This is the long outer arm of a painting robot. A roll shaft turns inside it; the arm itself does not turn. Datum: the elbow housing's front face and the roll axis; x forward, y left, z up, in mm.
- Elbow: M12 screws from behind at (y, z) = (±38, 47) and (±26, −128); 8 mm dowels at (0, 62) and (0, −140).
- Roll reducer: 90 spigot, 22 deep; M4 screws from behind on 82, every 30° from −30° to 210°. Its output, 70 across, with the flange screwed to it, turns as far as x 53.
- Coupling: 78 across, x 936 to 1,004. Its M8 clamp screw is driven from the right at x 946, z 27.
- Wrist bearings: 95 outside, x 1,022 to 1,119; a retainer with six M5 screws on 110 comes in front of x 1,122.
- Hose clips, M6, on top at x 258 and 653.
- User's equipment: two M8 screws from the left at x 173 and 197, z 16, on a flat seat at y 64.

Peak load is 3,200 N m sideways at the elbow face. Every kilogram loads the shoulder. 300 a year.

The weight hangs far out, so I choose aluminium: A356, sand cast in one piece, with no joint between root and tube.

The lower elbow screws lie 128 mm below the axis, so the root is a cone with a deep keel that runs into a 100 mm tube. At x 270 the tube is 15 mm thick. Even the full 3,200 N m gives 3,200 / 74.6 cm³ = 43 MPa there, against about 85 MPa yield as cast. It thins to 10 mm.

The tube then flares. An 88 mm room clears the coupling by 5 mm, and a nose of 126 mm holds the bearing seat and leaves metal round the M5 threads. An M16 plugged port in line with the clamp screw passes its 13 mm head; the port's edge is the weak spot, at an estimated 67 MPa.

The core rests in a print at each end, so the side walls need no core holes. Reducer and bearing seats are bored afterwards.

The part in build123d (millimetres):

```python
"""Forearm."""

import math
from typing import NamedTuple
from build123d import *

FRONT, BACK, LEFT, RIGHT, UP, DOWN = (1, 0, 0), (-1, 0, 0), (0, 1, 0), (0, -1, 0), (0, 0, 1), (0, 0, -1)
PITCH = {3: 0.5, 4: 0.7, 5: 0.8, 6: 1, 8: 1.25, 10: 1.5, 12: 1.75, 16: 2}  # ISO 261, coarse


class Holes(NamedTuple):
    """Like holes. They start at `spots`, and `out` points out of the metal."""

    spots: list
    out: tuple
    d: float
    depth: float
    thread: int = 0
    thread_depth: float = 0
    seat: tuple = ()  # diameter and height of a counterbore that stands on each spot, and its corner's radius if it has one
    blind: bool = False
    reamed: bool = False


class Bore(NamedTuple):
    """A machined round seat or face. Its floor lies at `at`; `cored` is the diameter that is open already; a `sealed` one takes an O-ring."""

    at: tuple
    out: tuple
    d: float
    depth: float
    cored: float = 0
    fit: bool = False
    sealed: bool = False


class Flat(NamedTuple):
    """A machined face: `size` is its extent along X, Y and Z, about `at`."""

    at: tuple
    out: tuple
    size: tuple
    depth: float


def polar(radius, angle, centre=(0, 0)):
    return centre[0] + radius * math.cos(math.radians(angle)), centre[1] + radius * math.sin(math.radians(angle))


def circle_of(d, count, start=0, centre=(0, 0)):
    return [polar(d / 2, start + 360 * k / count, centre) for k in range(count)]


def on_x(x, spots):
    return [(x, y, z) for y, z in spots]


def on_y(y, spots):
    return [(x, y, z) for x, z in spots]


def tapped(spots, out, size, length, blind=True, seat=()):
    core = round(size - PITCH[size] + 0.01, 1)
    return Holes(spots, out, core, length + 3 * PITCH[size] * blind, size, length, seat, blind)


def port(spot, out, depth, seat=(), size=10):
    """A drilled way for grease or a tool, closed by a screw plug."""
    return tapped([spot], out, size, 14, seat=seat)._replace(depth=depth)


def steps(start, *rows):
    """(radius, z) corners of a stepped face: each row is a diameter and the z at which it ends."""
    points = []
    for d, end in rows:
        points += [(d / 2, start), (d / 2, end)]
        start = end
    return points


STOCK, DRAFT, EDGE = 3, 1.5, 0.5  # machining stock and draft of castings; lead-in chamfer
LEAD_IN, LEAD_ANGLE = 3, 30  # the taper over which an O-ring or a seal's lip slides on
LEAD_RISE = LEAD_IN * math.tan(math.radians(LEAD_ANGLE))
ROLL_CASE_SPOTS = [polar(41, a) for a in range(-30, 211, 30)]
TRUNK_D, ARM_BUNDLE_D, ROOM_BUNDLE_D, WRIST_BUNDLE_D, HOSE_BUNDLE_D = 22, 15, 12, 10, 19
CONDUIT_D = 42
CLIPS = {
    "base": ((-240, -22, 17), UP, LEFT, TRUNK_D),
    "wall": ((38, -55, 586), LEFT, BACK, CONDUIT_D),
    "rim": ((-60, -82, 540), BACK, LEFT, TRUNK_D),
    "post": ((-150, -54, 335), UP, LEFT, TRUNK_D),
    "guard": ((-284, -12, 410), FRONT, (0, -1, -1), ARM_BUNDLE_D),
    "root": ((0, -240, 190), RIGHT, (-2, 0, -1), ARM_BUNDLE_D),
    "waist": ((-104, -200, 450), BACK, LEFT, ARM_BUNDLE_D),
    "upper": ((-98, -200, 800), BACK, LEFT, ARM_BUNDLE_D),
    "barrel": ((-103, -60, -62), (-5, 0, -3), (3, -8, -5), ARM_BUNDLE_D),
    "room": ((174, -80, 170), BACK, LEFT, ROOM_BUNDLE_D),
    "side": ((-20, -102, 230), LEFT, DOWN, WRIST_BUNDLE_D),
    "shelf": ((-46, -178, 296), UP, RIGHT, HOSE_BUNDLE_D),
    "knee": ((-104, -200, 410), BACK, RIGHT, HOSE_BUNDLE_D),
    "neck": ((-99, -200, 760), BACK, RIGHT, HOSE_BUNDLE_D),
    "crest": ((152, -76, 296), UP, FRONT, HOSE_BUNDLE_D),
    "tube": ((258, 0, 58), UP, RIGHT, HOSE_BUNDLE_D),
    "middle": ((653, 0, 58), UP, RIGHT, HOSE_BUNDLE_D),
    "wrist": ((-305, 0, 52), UP, (-1, -3, 0), HOSE_BUNDLE_D),
}


def clip_holes(*names):
    return tapped([CLIPS[name][0] for name in names], CLIPS[names[0]][1], 6, 10)


ELBOW_FRONT = 200
ROOT_SPOTS, ROOT_DOWELS = [(38, 47), (-38, 47), (26, -128), (-26, -128)], [(0, 62), (0, -140)]  # from the forearm's line
ROOT_ROWS = [  # from the elbow's face: half width, keel, crown, fullness
    (-5, 64, 160, 72, 2.9), (30, 64, 154, 72, 2.9), (65, 64, 132, 72, 2.7), (100, 63, 110, 72, 2.5), (135, 62, 94, 71, 2.3),
    (170, 60, 81, 69, 2.2), (205, 57, 69, 64, 2.1), (240, 53, 58, 56, 2), (280, 49, 49, 49, 2),
]
ROOT_PAD, ROOT_PAD_AT, ROOT_PAD_Y = (46, 28), (185, 16), 64
ROOT_PAD_BED = (84, 44), 23  # the wall is thickened behind the pad's threads
KEEL_FACET, KEEL_SIDE = [(-8, -50), (-8, -136), (36, -132, 12), (78, -98, 12), (78, -50)], 54
ROOT_LENGTH, TUBE_D, NOSE_X, NOSE_D, NOSE_END = 270, 100, 950, 126, 1122  # from the elbow's face
ROOT_BORE, TUBE_BORES, NOSE_BORE, NOSE_SEAT = 66, (70, 80), 88, 100  # the tube's wall thickens toward the root
NOSE_FLARE_X, NOSE_FLARE_D, NOSE_ROOM_X = 850, 110, 926  # the tube flares round the coupling's room
SPINDLE_SEAT = 94.98
RETAINER_SPOTS = circle_of(110, 6)
ROLL_REDUCER_DEPTH = 22
SPINDLE_X = 1206
SPINDLE_TAIL = 32
COUPLING_HUB = 30
COUPLING_GAP = 8
COUPLING_SCREW = (-10, 27, 10)
COUPLING_X = SPINDLE_X - SPINDLE_TAIL - COUPLING_GAP - COUPLING_HUB
KEY_PORT = (COUPLING_X + COUPLING_SCREW[2] - ELBOW_FRONT, -55, COUPLING_SCREW[1])  # in line with the coupling's clamp screw
LEAK_PORT = (42, 65, 14)  # grease shows here if the roll reducer's seal fails
KEY_BOSS_D, LEAK_BOSS_D, BOSS_STOCK, BOSS_ROUND = 30, 24, 2, 5  # bosses and pad are faced; what stays of their cast round breaks the edge
FOREARM_FLATS = {
    "elbow face": Flat((0, 0, -44), BACK, (0, 132, 236), STOCK + 2),
    "pad face": Flat((ROOT_PAD_AT[0], ROOT_PAD_Y, ROOT_PAD_AT[1]), LEFT, (ROOT_PAD[0], 0, ROOT_PAD[1]), BOSS_STOCK),
    "leak port face": Flat(LEAK_PORT, LEFT, (LEAK_BOSS_D + 2, 0, LEAK_BOSS_D + 2), BOSS_STOCK),
    "key port face": Flat(KEY_PORT, RIGHT, (KEY_BOSS_D + 2, 0, KEY_BOSS_D + 2), BOSS_STOCK),
}
FOREARM_BORES = {
    "reducer seat": Bore((ROLL_REDUCER_DEPTH, 0, 0), BACK, 90, ROLL_REDUCER_DEPTH, 62, True),
    "output room": Bore((66, 0, 0), BACK, 73, 66 - ROLL_REDUCER_DEPTH, 60),
    "nose face": Bore((NOSE_END, 0, 0), FRONT, NOSE_D + 4, STOCK + 1, NOSE_BORE - 4),
    "bearing seat": Bore((NOSE_END - NOSE_SEAT, 0, 0), FRONT, SPINDLE_SEAT, NOSE_SEAT, NOSE_BORE - 4, True),
}
FOREARM_HOLES = {
    "elbow": tapped(on_x(0, ROOT_SPOTS), BACK, 12, 26),
    "dowels": Holes(on_x(0, ROOT_DOWELS), BACK, 7.97, 13, blind=True, reamed=True),
    "reducer": tapped(on_x(ROLL_REDUCER_DEPTH, ROLL_CASE_SPOTS), BACK, 4, 11),
    "retainer": tapped(on_x(NOSE_END, RETAINER_SPOTS), FRONT, 5, 12),
    "clips": clip_holes("tube", "middle"),
    "leak port": port(LEAK_PORT, LEFT, 36),
    "key port": port(KEY_PORT, RIGHT, 36, size=16),
    "seat": tapped(on_y(ROOT_PAD_Y, [(ROOT_PAD_AT[0] + dx, ROOT_PAD_AT[1]) for dx in (-12, 12)]), LEFT, 8, 12.5),
}
ALONG_X = Plane.YZ.location


def across_x(x):
    """The plane at x; its sketches are in (y, z) and extrude forward."""
    return Plane.YZ.offset(x)


def across_y(y):
    """The plane at y; its sketches are in (x, z) and extrude to the right."""
    return Plane.XZ.offset(-y)


def facing(spot, out):
    return Plane(origin=spot, z_dir=out).location


def traced(corners):
    """Lines (a, b) and arcs (a, middle, b) round corners (u, v) or (u, v, radius)."""
    turns = []
    for before, corner, after in zip(corners[-1:] + corners[:-1], corners, corners[1:] + corners[:1]):
        here = Vector(*corner[:2])
        if len(corner) == 2:
            turns.append((here,))
            continue
        a, b = ((Vector(*p[:2]) - here).normalized() for p in (before, after))
        half = math.radians(a.get_angle(b)) / 2
        leg, bulge = corner[2] / math.tan(half), corner[2] / math.sin(half) - corner[2]
        turns.append((here + a * leg, here + (a + b).normalized() * bulge, here + b * leg))
    path = []
    for turn, following in zip(turns, turns[1:] + turns[:1]):
        if len(turn) == 3:
            path.append(turn)
        if (turn[-1] - following[0]).length > 1e-6:
            path.append((turn[-1], following[0]))
    return path


def outline(corners, plane=Plane.XY):
    anticlockwise = sum(a[0] * b[1] - a[1] * b[0] for a, b in zip(corners, corners[1:] + corners[:1])) > 0
    with BuildSketch(plane) as sketch:
        with BuildLine():
            for points in traced(corners if anticlockwise else corners[::-1]):
                Line(*points) if len(points) == 2 else ThreePointArc(*points)
        make_face()
    face = sketch.sketch.face()
    return face if face.normal_at().dot(plane.z_dir) > 0 else -face


def box_of(u0, u1, v0, v1, radius):
    return [(u, v, radius) if radius else (u, v) for u, v in ((u0, v0), (u1, v0), (u1, v1), (u0, v1))]


def centred(size, radius, centre=(0, 0)):
    return box_of(centre[0] - size[0] / 2, centre[0] + size[0] / 2, centre[1] - size[1] / 2, centre[1] + size[1] / 2, radius)


def prism(corners, plane, height, draft=0.0, radius=0.0):
    """An outline raised from a plane, with draft and a rounded far edge."""
    if height < 0:
        corners, plane = [(u, -v, *rest) for u, v, *rest in corners], Plane(plane.origin, plane.x_dir, -plane.z_dir)
    with BuildPart() as part:
        extrude(outline(corners, plane), abs(height), taper=draft)
        if radius:
            fillet(part.faces().sort_by(Axis((0, 0, 0), plane.z_dir))[-1].edges(), radius)
    return part.part


def both_ways(corners, plane, above, below, draft=3):
    """An outline raised from a mould's parting to both sides."""
    return prism(corners, plane, above, draft) + prism(corners, plane, -below, draft)


def spun(corners, place=Location()):
    """A (radius, z) outline turned about the Z of `place`."""
    with BuildPart() as part:
        revolve(outline(corners, Plane.XZ), Axis.Z)
    return place * part.part


def drill(*groups):
    """Cuts holes into the part in hand; threads are plain, at their major diameter."""
    for holes in groups:
        rows = [(holes.seat[0], 0)] if holes.seat else []
        if holes.thread:
            rows.append((holes.thread, -holes.thread_depth))
        if holes.depth > holes.thread_depth:
            rows.append((holes.d, -holes.depth))
        side = steps(holes.seat[1] if holes.seat else 0, *rows)
        side[1] += holes.seat[2:]
        tool = spun([(0, side[0][1]), *side, (0, side[-1][1])])
        add([facing(spot, holes.out) * tool for spot in holes.spots], mode=Mode.SUBTRACT)


def machine(flats=None, bores=None, holes=None):
    """Cuts the faces, seats and holes of a table into the part in hand."""
    for flat in (flats or {}).values():
        with Locations(Vector(flat.at) + Vector(flat.out) * (flat.depth + 1) / 2):
            Box(*(size or flat.depth + 1 for size in flat.size), mode=Mode.SUBTRACT)
    for bore in (bores or {}).values():
        r, (rise, lead) = bore.d / 2, (LEAD_RISE, LEAD_IN) if bore.sealed else (EDGE, EDGE)
        wall = [(r, bore.depth - lead), (r + rise, bore.depth)] if bore.fit else [(r, bore.depth + 1)]
        add(spun([(0, 0), (r, 0), *wall, (0, wall[-1][1])], facing(bore.at, bore.out)), mode=Mode.SUBTRACT)
    drill(*(holes or {}).values())


def boss(spot, out, height, d=24):
    add(spun([(0, -height), (d / 2, -height), (d / 2, 0, 2), (0, 0)], facing(spot, out)))


def oval(x, half, keel, crown, fullness):
    points = []
    for k in range(24):
        c, s = polar(1, 15 * k - 90)
        reach = (abs(c) ** fullness + abs(s) ** fullness) ** (-1 / fullness)
        points.append((x, half * c * reach, (crown if s > 0 else keel) * s * reach))
    return Face(Wire([Edge.make_spline(points, periodic=True, parameters=list(range(25)))]))


def forearm_outside():
    with BuildPart() as part:
        loft([oval(*row) for row in ROOT_ROWS])
        r, nose, end = TUBE_D / 2, NOSE_D / 2, NOSE_END + STOCK + 1
        add(spun([(0, ROOT_LENGTH - 30), (r, ROOT_LENGTH - 30), (r, NOSE_FLARE_X, 400), (NOSE_FLARE_D / 2, NOSE_X + 18, 30), (nose, NOSE_X + 48, 40), (nose, end + 1), (0, end + 1)], ALONG_X))
        add(prism(centred(ROOT_PAD, 9, ROOT_PAD_AT), across_y(ROOT_PAD_Y - 20), -20 - BOSS_STOCK, 5, BOSS_ROUND))
        for way in (1, -1):
            add(prism(KEEL_FACET, Plane.XZ, way * KEEL_SIDE, DRAFT, 6))
        for spot, out, d in ((KEY_PORT, RIGHT, KEY_BOSS_D), (LEAK_PORT, LEFT, LEAK_BOSS_D)):
            add(spun([(0, -26), (d / 2 + 2, -26), (d / 2, BOSS_STOCK, BOSS_ROUND), (0, BOSS_STOCK)], facing(spot, out)))
        for spot in FOREARM_HOLES["clips"].spots:
            boss(spot, UP, 14, 20)
        add(both_ways(box_of(-STOCK - 1, end, -200, 100, 0), Plane.XZ, 80, 80, 1.2), mode=Mode.INTERSECT)
    return part.part


def forearm_room(past=0):
    """The hollow of cone, tube and nose; `past` lengthens it through both ends"""
    with BuildPart() as part:
        loft([oval(x, half - 10, keel - 12, crown - 10, fullness) for x, half, keel, crown, fullness in ROOT_ROWS[2:-1]])
        add(prism(box_of(-32, 32, -106, -54, 16), across_x(18), 52))
        add(prism(centred(ROOT_PAD_BED[0], 16, ROOT_PAD_AT), across_y(ROOT_PAD_Y), ROOT_PAD_BED[1], radius=6), mode=Mode.SUBTRACT)
        start, end = -2 * STOCK - past, NOSE_END + 2 * STOCK + past
        bore = [*steps(start, (ROOT_BORE, 100), (TUBE_BORES[0], ROOT_LENGTH)), (TUBE_BORES[1] / 2, NOSE_FLARE_X - 150), (TUBE_BORES[1] / 2, NOSE_ROOM_X - 30), *steps(NOSE_ROOM_X, (NOSE_BORE, end))]
        add(spun([(0, start - 2), *bore, (0, end + 2)], ALONG_X))
    return part.part


with BuildPart() as part:
    add(forearm_outside())
    add(forearm_room(), mode=Mode.SUBTRACT)
    machine(FOREARM_FLATS, FOREARM_BORES, FOREARM_HOLES)

result = part.part
```
